The control gear of a handling arm is wired on a bench and then goes into the arm's stand from below, as one unit. This part carries it.

- Stand: a recess 437 x 465 mm with corner radius 30, 12 mm deep, round a window of 396 x 446 mm. Six M6 threads in the ledge, at x = ±207 and y = -170, 0 and 170 mm from the centre.
- Nothing may hang below the recess.
- Gear: fourteen units with two M4 feet each, the largest 240 x 115 mm; 9 kg in all.
- One 80 mm fan that blows down through the carrier, with four M4 screws on a 71.5 mm square.
- Four M4 earth screws, with good contact to the metal.
- Once the gear is in, nobody can hold a nut underneath.
- 150 a year.

A flat sheet is enough if it is stiff over the window and thick enough to thread. I take 4 mm S235. An M4 thread gets more than five turns in it, so all 36 small screws go in from above without nuts. Steel also gives the earth screws a common ground.

Held along two sides 414 mm apart, the sheet carries 9 kg of gear and about 6 kg of its own. It sags by roughly 0.3 mm, so it needs no folded edges. It fills only 4 of the recess's 12 mm, which leaves room below for screw heads and for the air to leave.

The outline is 432 x 460 mm with 30 mm corners, 2.5 mm clear all round. Six holes of 6.6 mm match the ledge, and a 76 mm hole lets the fan blow through. Outline and holes are laser-cut in one go, and only the threads are tapped afterwards.

The model, in CadQuery:

```python
"""Chassis."""

import cadquery as cq


def grid(x, y, centre=(0, 0)):
    return [(centre[0] + i * x / 2, centre[1] + j * y / 2) for i, j in ((1, 1), (-1, 1), (-1, -1), (1, -1))]


PED_Y = 60
CHASSIS_W = 432
CHASSIS_L = 460
CHASSIS_T = 4
CHASSIS_SCREWS = [(x, PED_Y + y) for x in (-207, 207) for y in (-170, 0, 170)]
CONTROLS = {"Servo drive": ("AC servo drive 230 V, 1.2 kW, 6 A, 18 A peak, with safe torque off and overheat trip", 150, 50, 130, 1400, [(-100, -190), (-100, -115), (-100, -40)]),
            "Fan": ("axial fan 120 x 38, 24 V 6 W, 190 m3/h, on feet", 38, 120, 120, 330, [(22, -115)]),
            "Braking resistor": ("braking resistor 40 ohm, 100 W, aluminium case, with thermal switch", 110, 40, 20, 200, [(128, -190)]),
            "Logic supply": ("enclosed switching power supply, 230 V in, 24 V 4.5 A out, 108 W", 129, 97, 30, 340, [(-105, 43)]),
            "Wrist supply": ("enclosed switching power supply, 230 V in, 48 V 21 A out, 1000 W", 240, 115, 41, 1740, [(-62, 163)]),
            "Wrist fuse": ("electronic circuit protector 48 V DC, two channels of 15 A and 2 A, reset by a signal", 60, 18, 60, 60, [(135, 105)]),
            "Shunt regulator": ("shunt regulator for 48 V drives, cuts in at 54 V, 25 W, 400 W peak", 94, 41, 35, 120, [(135, 145)]),
            "Contactor": ("contactor 4 x 25 A, coil 24 V, mirror contact", 70, 45, 80, 480, [(135, -65), (135, -115)]),
            "Safety relay": ("safety relay 24 V, category 4, PL e, two channels, monitored reset, feedback loop, 6 force-guided contacts 6 A", 100, 45, 115, 380, [(135, -15)]),
            "Mains filter": ("mains filter 250 V 16 A", 70, 45, 35, 240, [(130, 197)]),
            "Motion controller": ("motion controller 24 V 15 W, EtherCAT and RS485", 80, 70, 40, 350, [(135, 50)])}
FOOT_L = 12
EARTHS = {"mains": (0, -25, 0), "arm": (0, -3, 0), "tub": (128, -153, 0), "plate": (4, -210, 0)}  # a screw for each earth wire: place, and the way that the wire leaves
EXHAUST_AT = (26, 50)
EXHAUST_BORE = 76
EXHAUST_PITCH = 71.5


def feet(length, at=(0, 0)):
    return [(at[0] + side * (length + FOOT_L) / 2, at[1]) for side in (-1, 1)]


CONTROL_FEET = [p for _, length, *_, places in CONTROLS.values() for at in places for p in feet(length, at)]
EXHAUST_SCREWS = grid(EXHAUST_PITCH, EXHAUST_PITCH, EXHAUST_AT)

result = (
    cq.Workplane("XY")
    .box(CHASSIS_W, CHASSIS_L, CHASSIS_T, centered=(True, True, False))
    .edges("|Z")
    .fillet(30)
    .faces(">Z")
    .workplane(origin=(0, 0, CHASSIS_T))
    .pushPoints([(x, y - PED_Y) for x, y in CHASSIS_SCREWS])
    .hole(6.6)
    .pushPoints([EXHAUST_AT])
    .hole(EXHAUST_BORE)
    .pushPoints([*CONTROL_FEET, *EXHAUST_SCREWS, *[at[:2] for at in EARTHS.values()]])
    .hole(4)
)
```
